A drone of 34 kg stands on four legs, each 20° from upright, between a skid and a quick-release socket under the body. Datum: the skid's axis, measured up the leg.

- Skid fitting: bore 25.1, from a floor at 11 to its mouth at 30. A 2.9 mm tapping screw enters at 22, from the outboard side.
- Body socket: bore 25.1, mouth at 328.9, 30 deep. It is squeezed on the leg by hand.
- A glued collar, 21 long, lies against the socket's mouth and sets the depth. Its 2.9 mm tapping screw enters at 315.9, from the front on both sides of the aircraft.
- Load: 83 N upward at the skid when standing, 250 N in landing.
- The same leg should fit left and right.
- Outdoors; 360 a year.

Because the leg leans, the landing load bends it. The skid lies 329 × sin 20° = 112 mm to the side of the socket's mouth, so the moment there is 250 × 0.112 = 28 N·m, without counting on any help from other members.

The fittings take a 25 mm tube. With a 1 mm wall its section modulus is 435 mm³, and the stress 65 MPa, so ordinary 6061-T6 is ample. It is sawn from round tube and painted, except for 19 mm at the lower end and 50 mm at the upper. These stay bare for the fittings and the collar, because the bores leave only 0.05 mm a side, which a coat of paint can fill, and glue should hold to metal.

At 347 mm it starts on the lower fitting's floor and ends 0.9 mm short of the socket's, so that the collar and not the tube's end sets the depth. Both ends have a 0.5 mm chamfer to enter the bores.

The collar's pilot hole is drilled on both the front and the rear side, so one tube serves left and right. These sides lie on the neutral axis of the bending, where a hole costs least. All pilots are 2.3 mm.

The model, in CadQuery:

```python
"""Leg tube. z = 0 is its lower end, 11 up the leg from the skid's axis; x points inboard."""

import math
import cadquery as cq

TAPPING_PILOT = 2.3
END_LEAD = 0.5
BELLY_Z = 364


def polar(radius, degrees):
    return radius * math.cos(math.radians(degrees)), radius * math.sin(math.radians(degrees))


SKID_Z = 15
SPLAY = 20
LEG_D = 25
GEAR_WALL = 1
TEE_FLOOR = 11
TEE_SCREW_AT = 22
LEG_COLLAR_L = 21
COLLAR_SCREW_AT = 8
LEG_RUN = (BELLY_Z - SKID_Z) / math.cos(math.radians(SPLAY))  # from the skid's axis to the belly
SOCKET_L = 42.5
MOUTH_AT = LEG_RUN - SOCKET_L
LEG_L = 347


def rod(start, way, d, length):
    """A rod from a point along a direction."""
    return cq.Workplane(cq.Plane(origin=start, xDir=(0, 0, 1), normal=way)).circle(d / 2).extrude(length)


LEG_HOLES = [(TEE_SCREW_AT - TEE_FLOOR, 180, TAPPING_PILOT), *[(MOUTH_AT - LEG_COLLAR_L + COLLAR_SCREW_AT - TEE_FLOOR, a, TAPPING_PILOT) for a in (90, 270)]]
d = LEG_D
wall = GEAR_WALL
length = LEG_L
pilots = LEG_HOLES

tube = (
    cq.Workplane("XY")
    .circle(d / 2)
    .extrude(length)
    .edges("%CIRCLE")
    .chamfer(END_LEAD)
    .faces(">Z")
    .workplane()
    .hole(d - 2 * wall)
)
for z, way, pilot_d in pilots:
    tube = tube.cut(rod((0, 0, z), (*polar(1, way), 0), pilot_d, d))

result = tube
```
